The lower end of a hydraulic knee damper needs a closure that also pivots on a pin. Distances run up the damper from the pin's axis.

- Pin: 8 mm, with two lined bushes 10 mm outside and 10 mm long, in a fork 22 mm wide. The fork's floor is 10 mm below the axis, and its cheeks end 6.5 mm above it. The damper leans up to 4.6 degrees in the fork.
- Cylinder: end face at 11 mm, 32 mm outside with one flat in front, 14.5 mm from the middle, 26 mm inside up to 18.8 mm. Four countersunk M3 × 6 screws enter it radially at 15.5 mm height, 90 degrees apart and at 45 degrees to the pin.
- Thrust 7.4 kN; pull 2.5 kN.
- A spring 16.4 mm across stands inside, on a seat 9.5 mm up. A piston comes down onto this part's rim at 18.5 mm.
- The spring's room must breathe and drain, but keep dirt out. A sintered filter disc, 4 × 2 mm, is available.
- Rain and sweat. 600 a year.

Thrust is three times the pull, so the two take different paths. A 32 mm flange bears on the cylinder's end: 7,400 N / 260 mm² = 28 MPa. The pull goes through the four M3 screws in shear, 2,500 / (4 × 5.0 mm²) = 125 MPa. Their threads break through into the spring's pocket, so the screws are set in sealant, and 8 mm ones would foul the spring.

I make it from 7075, black anodised against rain and sweat. Flange, 25.97 mm pilot and spring pocket are turned, then the tongue is milled. The pilot ends at 18.5 mm and centres the cylinder. Its 17 mm pocket guides the spring, and its rim stops the piston.

The eye has a radius of 8.5 mm, which clears the fork's floor by 1.5 mm. The flange's underside, at 8 mm, clears the cheeks by 1.5 mm upright and by 0.5 mm at full lean. The eye is 21 mm wide, and the bushes stand 0.4 mm proud on each side, so that they rub on the fork and not the aluminium. Over both bushes the pin presses with 7,400 / (8 × 20) = 46 MPa.

A 2 mm hole leads down from the spring's seat to a side port, where the filter is pressed in from the front.

The model, in build123d:

```python
"""Base eye. Its flange takes the damper's thrust; four screws round its pilot clock it and take the pull.
Sealant closes flange and screws, so the spring's room breathes and drains only by the filter under its floor."""

from collections import namedtuple
from build123d import *

EDGE = 0.4  # chamfer at the pilot's end
PLAY = 0.03  # clearance of the pilot, off its diameter
BUSH_D = 10
BORE = 25
STORE_BORE = BORE  # the cylinder's bore above the pilot
CYLINDER_FROM = 11
BARREL_D = 32
BASE_SCREW_Z = 15.5
EYE_R = 8.5
BASE_FLANGE, BASE_TOP, BASE_FLOOR, BASE_HALF = 8, 18.5, 9.5, 10.5
VENT_D, VENT_X, VENT_Z, FILTER_D, FILTER_THICK = 2, 6, 5.5, 4, 2
CUP_D = 17
PILOT_D = STORE_BORE + 1
UP = (Align.CENTER, Align.CENTER, Align.MIN)
Drilled = namedtuple("Drilled", "at along d depth thread pitch tapped ream", defaults=(0, 0, 0, 0))


def tapped(at, along, thread, pitch, length, depth=None):
    """A tapped hole; its drill goes two pitches further."""
    return Drilled(at, along, round(thread - pitch + 0.001, 2), depth or length + 2 * pitch, thread, pitch, length)


def drill(*holes):
    """Cuts holes in the piece being built. Threads stand at their major diameter."""
    for hole in holes:
        with Locations(Plane(hole.at, z_dir=hole.along)):
            Cylinder(hole.d / 2, hole.depth, align=UP, mode=Mode.SUBTRACT)
            if hole.thread:
                Cylinder(hole.thread / 2, hole.tapped, align=UP, mode=Mode.SUBTRACT)


def half_section(points):
    """Half section for a revolve about Z: (r, z) corners; (r, z, R) is reached on an arc."""
    with BuildSketch(Plane.XZ, mode=Mode.PRIVATE) as sketch:
        with BuildLine():
            for a, b in zip(points, [*points[1:], points[0][:2]]):
                RadiusArc(a[:2], b[:2], b[2]) if len(b) > 2 else Line(a[:2], b[:2])
        make_face()
    return sketch.sketch


def across(sketch, half, mode):
    """Runs a side view through the piece being built, to both sides."""
    extrude(sketch, amount=half, both=True, mode=mode)


def pin_outside(d, start, end, play=PLAY):
    r = (d - play) / 2
    return [(r - EDGE, start), (r, start + EDGE), (r, end - EDGE), (r - EDGE, end)]


BASE_SCREWS = [Rot(0, 0, turn) * Pos(BARREL_D / 2, 0, BASE_SCREW_Z) * Rot(0, 90, 0) for turn in range(45, 360, 90)]
BASE_SCREW_HOLES = [Drilled(tuple(place.position), tuple(-Plane(place).z_dir), 3.2, 5) for place in BASE_SCREWS]
BASE_OUTSIDE = [(BARREL_D / 2, BASE_FLANGE), (BARREL_D / 2, CYLINDER_FROM), ((PILOT_D - PLAY) / 2, CYLINDER_FROM), *pin_outside(PILOT_D, CYLINDER_FROM, BASE_TOP)[2:]]
BASE_THREADS = [tapped(tuple(Vector(hole.at) + Vector(hole.along) * (BARREL_D - PILOT_D) / 2), hole.along, 3, 0.5, 6) for hole in BASE_SCREW_HOLES]
VENT_HOLE = Drilled((VENT_X, 0, BASE_FLOOR), (0, 0, -1), VENT_D, BASE_FLOOR - VENT_Z)
FILTER_SEAT = Drilled((EYE_R, 0, VENT_Z), (-1, 0, 0), FILTER_D, FILTER_THICK)
FILTER_PORT = FILTER_SEAT._replace(d=FILTER_D - 1, depth=EYE_R - VENT_X + VENT_D / 2)


def base_side_view():
    with BuildSketch(Plane.XZ, mode=Mode.PRIVATE) as view:
        Circle(EYE_R)
        Rectangle(2 * EYE_R, BASE_FLANGE, align=(Align.CENTER, Align.MIN))
    return view.sketch


with BuildPart() as eye:
    revolve(half_section([(0, BASE_FLANGE), *BASE_OUTSIDE, (CUP_D / 2, BASE_TOP), (CUP_D / 2, BASE_FLOOR), (0, BASE_FLOOR)]), Axis.Z)
    across(base_side_view(), BASE_HALF, Mode.ADD)
    drill(Drilled((0, -15, 0), (0, 1, 0), BUSH_D, 30), VENT_HOLE, FILTER_SEAT, FILTER_PORT, *BASE_THREADS)

result = eye.part
```
